The hull is the sealed chassis of a tethered pipe crawler; 60 are needed a year. From the middle axle's centre (x sideways, y forward, z up), each side takes three axle cartridges at y = 150, 0 and −150, with 61 mm spigots, flanges seated at x = ±64 and four M4 on a 74 mm circle. Two 16 mm idler stubs a side sit at y = ±75, each with two M4 29 mm apart. Gears up to 96 mm across run at x = 40 to 50.

A motor bulkhead rests at z = 22 on M4 screws at x = ±47.7, y = 193.5 and 229.5, with a dowel midway; its motors end at y = 314.5. A hollow lid closes the top at z = 45. The tether clevis pulls 1,500 N on four M6 at the rear, x = ±16, z = −5 and 35. Below it, at x = 0, z = −32, sits the M10 × 1 valve through which the hull is filled with gas. A cable trough between the gears is screwed to two M4 pads on the floor, at x = 0, y = ±90, with their tops at z = −41.5. Inside is gas at 0.5 bar, outside sewer water.

Gas-tightness and many accurate bores at 60 a year point to 6061-T6 milled from solid and anodised: no casting tool, no porosity.

The side walls are 12 mm thick, so the M4 threads for cartridges and stubs end blind, 8.6 mm deep with their drill tips, and cannot leak. Each bore has a shallow wider seat for an O-ring under the flange. The floor needs less: at 4.5 mm over a 104 mm span, 0.5 bar gives 0.05 × 104² / (2 × 4.5²) = 13 MPa.

The lid's O-ring groove runs round the well, with 24 M4 threads outside it. The lid force of 2.8 kN is 116 N a screw. The rear wall is 7 mm, but a boss thickens it to 24 mm behind the clevis, so the M6 threads are 12 mm deep and still blind. Two ledges left in the side walls carry the bulkhead, clear of the motors.

CAD program (build123d, mm):

```python
"""Hull. A tub milled from solid; its origin is the middle axle."""

import math
from build123d import *

BACK = (0, -1, 0)
UP = (0, 0, 1)
DOWN = (0, 0, -1)
SIDES = (1, -1)
ON_BASE = (Align.CENTER, Align.CENTER, Align.MIN)
HANGING = (Align.CENTER, Align.CENTER, Align.MAX)
PITCH = {3: 0.5, 4: 0.7, 5: 0.8, 6: 1, 8: 1.25}
TAP_DRILL = {3: 2.5, 4: 3.3, 5: 4.2, 6: 5, 8: 6.8}
LEAD_IN = 0.5
RING_SEAT, RING_DEEP = 5.4, 1.55  # the seat of a 2 mm O-ring under a flange: wider than the spigot, and deep


def sind(angle):
    return math.sin(math.radians(angle))


def cosd(angle):
    return math.cos(math.radians(angle))


def circle_of(diameter, count, start=45):
    return [(diameter / 2 * cosd(start + 360 * k / count), diameter / 2 * sind(start + 360 * k / count)) for k in range(count)]


TYRE_D = 230
AXLE_Z, AXLE_PITCH = TYRE_D / 2, 150
AXLES = (AXLE_PITCH, 0, -AXLE_PITCH)
IDLERS = (AXLE_PITCH / 2, -AXLE_PITCH / 2)
HULL_HALF, HULL_REAR, HULL_FRONT, HULL_CORNER = 64, -192, 324, 8
HULL_LOW, HULL_TOP, HULL_CHAMFER = -54, 45, 5
WELL_HALF, WELL_REAR, WELL_FRONT, WELL_FLOOR, WELL_CORNER = 52, -185, 316, -49.5, 10.5
BOSS_HALF, BOSS_FRONT = 25, -168  # takes the clevis screws
GROOVE_W = 3.3
GROOVE_DEEP = 1.9
GROOVE_OUT = 2.9
LID_HOLES = [(side * 60, -183 + 45.4 * k) for side in SIDES for k in range(12)]
FILL_AT = (0, HULL_REAR, -32)
BEARING_GAP = 4
CARRIER_SPIGOT = 61
CARRIER_HOLES = circle_of(74, 4)
GEAR_X = 40
GEAR_W = 10
STUB_D = 16
STUB_HOLES = circle_of(29, 2, 0)
PINION_SHOULDER = 26.5
PINION_BEARING_W = 7
PINION_BEARINGS = (PINION_SHOULDER, PINION_SHOULDER + PINION_BEARING_W + BEARING_GAP)
PINION_BACK = PINION_BEARINGS[1] + PINION_BEARING_W
BULKHEAD_Y = AXLE_PITCH + PINION_BACK
LEDGE_X, LEDGE_Y, LEDGE_Z = 43.5, (188, 236), 22
EAR_HOLE_X = 47.7
DOWEL_SEAT_D = 2.97
EAR_HOLES, EAR_DOWELS = [(side * EAR_HOLE_X, y) for side in SIDES for y in (-1, 35)], [(side * EAR_HOLE_X, 17) for side in SIDES]
TROUGH_HOLES, TROUGH_PAD_D, TROUGH_Z = [(0, -90), (0, 90)], 14, WELL_FLOOR + 8
KNUCKLE = (0, -226, AXLE_Z + 15)
CLEVIS_HOLES = [(side * 16, up * 20) for side in SIDES for up in SIDES]


def facing(point, way, across=None):
    """A place whose z points along way."""
    return Plane(origin=tuple(point), z_dir=tuple(way), x_dir=across).location


def level(points, z):
    return [(x, y, z) for x, y in points]


def holes(points, way, d, depth):
    """Flat holes into the face that looks along way."""
    with Locations(*[facing(point, way) for point in points]):
        Cylinder(d / 2, depth, align=HANGING, mode=Mode.SUBTRACT)


def tapped(points, way, d, depth):
    """Blind threads, drilled two pitches deeper."""
    holes(points, way, d, depth)
    holes(points, way, TAP_DRILL[d], depth + 2 * PITCH[d])


def sunk(points, way, d, by=LEAD_IN):
    """A countersink of 90 degrees at the mouths of holes."""
    with Locations(*[facing(point, way) for point in points]):
        Cone(d / 2 - 0.1, d / 2 + by, by + 0.1, align=HANGING, mode=Mode.SUBTRACT)


def disc(d, z0, z1, mode=Mode.ADD):
    with Locations((0, 0, min(z0, z1))):
        Cylinder(d / 2, abs(z1 - z0), align=ON_BASE, mode=mode)


def panel(half, y0, y1, radius=0, mode=Mode.ADD):
    """A rectangle in a sketch, symmetric about its y axis."""
    with Locations((0, (y0 + y1) / 2)):
        if radius:
            RectangleRounded(2 * half, y1 - y0, radius, mode=mode)
        else:
            Rectangle(2 * half, y1 - y0, mode=mode)


def prism(sketch, length, way=UP, mode=Mode.ADD):
    extrude(sketch, length, dir=way, mode=mode)


def well_outline(out=0):
    with BuildSketch() as sketch:
        panel(WELL_HALF + out, WELL_REAR - out, WELL_FRONT + out, WELL_CORNER + out)
    return sketch.sketch


def hull_outline():
    with BuildSketch() as sketch:
        panel(HULL_HALF, HULL_REAR, HULL_FRONT, HULL_CORNER)
    return sketch.sketch


with BuildPart() as hull:
    prism(Pos(0, 0, HULL_LOW) * hull_outline(), HULL_TOP - HULL_LOW)
    chamfer(hull.edges().group_by(Axis.Z)[0], HULL_CHAMFER)
    for floor, neck in ((WELL_FLOOR, LEDGE_X), (LEDGE_Z, WELL_HALF)):
        with BuildSketch(Plane.XY.offset(floor)):
            panel(WELL_HALF, BOSS_FRONT, LEDGE_Y[0], WELL_CORNER)
            panel(WELL_HALF, LEDGE_Y[1], WELL_FRONT, WELL_CORNER)
            panel(neck, AXLE_PITCH, WELL_FRONT - 2 * WELL_CORNER)
            with Locations(*[(side * (WELL_HALF + BOSS_HALF) / 2, 0) for side in SIDES]):
                panel((WELL_HALF - BOSS_HALF) / 2, WELL_REAR, 0, WELL_CORNER)
        extrude(amount=HULL_TOP - floor, mode=Mode.SUBTRACT)
    with Locations(*TROUGH_HOLES):
        disc(TROUGH_PAD_D, WELL_FLOOR, TROUGH_Z)
    tapped(level(TROUGH_HOLES, TROUGH_Z), UP, 4, 7.5)
    groove = well_outline(GROOVE_OUT + GROOVE_W / 2) - well_outline(GROOVE_OUT - GROOVE_W / 2)
    prism(Pos(0, 0, HULL_TOP) * groove, GROOVE_DEEP, DOWN, Mode.SUBTRACT)
    tapped(level(LID_HOLES, HULL_TOP), UP, 4, 9.5)
    tapped([(x, BULKHEAD_Y + y, LEDGE_Z) for x, y in EAR_HOLES], UP, 4, 10.5)
    for d, depth in ((DOWEL_SEAT_D, 6), (2.8, 6.5)):
        holes([(x, BULKHEAD_Y + y, LEDGE_Z) for x, y in EAR_DOWELS], UP, d, depth)
    for side in SIDES:
        way, x = (side, 0, 0), side * HULL_HALF
        for stations, d, pattern in ((AXLES, CARRIER_SPIGOT, CARRIER_HOLES), (IDLERS, STUB_D, STUB_HOLES)):
            holes([(x, y, 0) for y in stations], way, d, HULL_HALF - GEAR_X - GEAR_W)
            holes([(x, y, 0) for y in stations], way, d + RING_SEAT, RING_DEEP)
            sunk([(x - side * RING_DEEP, y, 0) for y in stations], way, d, 0.3)
            tapped([(x, y + b, a) for y in stations for a, b in pattern], way, 4, 7.2)
    tapped([(x, HULL_REAR, KNUCKLE[2] - AXLE_Z + z) for x, z in CLEVIS_HOLES], BACK, 6, 12)
    holes([FILL_AT], BACK, 10, 11)  # M10 x 1
    holes([FILL_AT], BACK, 9, BOSS_FRONT - HULL_REAR)

result = hull.part
```
